A robot's tool head tilts between two cheeks. A reducer carries one side; this part carries the other and lets cables through its middle.

Distances run inward from the cheek's outer face.

- Cheek: Ø80 bore, 10 mm deep, with six M5 threads on Ø93. Liquid sealant closes the joint under the flange, and threadlocker the threads.
- Seal in the head: 60 mm shaft, from 14.5 to 22.5 mm.
- Ball bearing in the head: 60 mm bore, from 23 to 33 mm. It is already in place when this part goes in.
- The head's inner wall ends at 36 mm.
- Cable bush: Ø51.85 tube, entered from outside; Ø83 collar with three M4 screws on Ø71.
- Radial load 0.9 kN at rest (95 N m over 110 mm between bearings), twice that in motion.
- Motion ±115° at up to 270°/s, with coolant outside.
- 300 a year.

The cable bush needs a Ø52 bore and the bearing a 60 mm shaft, so the journal is a tube with a 4 mm wall. Steel C45 is stiff enough at that wall, and can be hardened where the seal's lip runs.

It is turned from tube. Pilot and journal are turned, then both ground in one clamping, so the head turns true to the cheek. The pilot is 0.04 mm under Ø80. The journal is 0.02 mm under Ø60, to slide into the fitted bearing.

The last 3.5 mm taper to Ø56, which leads the part through the seal without cutting its lip. The taper begins at 32 mm, so the bearing rests on 9 of its 10 mm. The part ends at 35.5 mm, just inside the head's wall.

A Ø108 flange, 6 mm thick, takes the six screws and has three M4 threads for the bush.

The model, in CadQuery:

```python
"""J5 axle."""

import cadquery as cq

FIT = 0.04  # off the diameter of a spigot, slightly looser than h7
EASY = 0.02  # off a g6 journal
CLEARANCE = {4: 4.5, 5: 5.5}
PITCH = {4: 0.7, 5: 0.8}
J5_BEARING = (60, 78, 10)  # bore, outside, width
SEAL_NOSE, SEAL_LEAD = 56, 3.5  # DIN 3760 lead-in for the lip: diameter, length
CABLE_BORE = 52
CABLE_FLOOR = 77
AXLE_PILOT = 80
AXLE_FLANGE = 6
TILT_ROOM = 41
EDGE = 0.5  # the outer corners of a turned piece are chamfered, except on a taper
AXLE_END = CABLE_FLOOR - TILT_ROOM - 0.5

flange_r = 108 / 2
pilot_r = (AXLE_PILOT - FIT) / 2
journal_r = (J5_BEARING[0] - EASY) / 2
bore_r = CABLE_BORE / 2

axle = (
    cq.Workplane("XZ")
    .polyline([
        (flange_r - EDGE, -AXLE_FLANGE),
        (flange_r, -AXLE_FLANGE + EDGE),
        (flange_r, -EDGE),
        (flange_r - EDGE, 0),
        (pilot_r, 0),
        (pilot_r, 10 - EDGE),
        (pilot_r - EDGE, 10),
        (journal_r, 10),
        (journal_r, AXLE_END - SEAL_LEAD),
        (SEAL_NOSE / 2, AXLE_END),
        (bore_r + EDGE, AXLE_END),
        (bore_r, AXLE_END - EDGE),
        (bore_r, -AXLE_FLANGE + EDGE),
        (bore_r + EDGE, -AXLE_FLANGE),
    ])
    .close()
    .revolve(360, (0, 0, 0), (0, 1, 0))
)

flange_face = cq.Workplane("XY", origin=(0, 0, -AXLE_FLANGE))

screws = (
    flange_face.polarArray(93 / 2, 30, 360, 6)
    .circle(CLEARANCE[5] / 2)
    .extrude(AXLE_FLANGE)
)

# the tap drill goes three pitches deeper
bush_screws = (
    flange_face.polarArray(71 / 2, 60, 360, 3)
    .circle(4 / 2)
    .extrude(AXLE_FLANGE)
)
tap_drill = (
    flange_face.polarArray(71 / 2, 60, 360, 3)
    .circle((4 - PITCH[4]) / 2)
    .extrude(AXLE_FLANGE + 3 * PITCH[4])
)

result = axle.cut(screws).cut(bush_screws).cut(tap_drill)
```
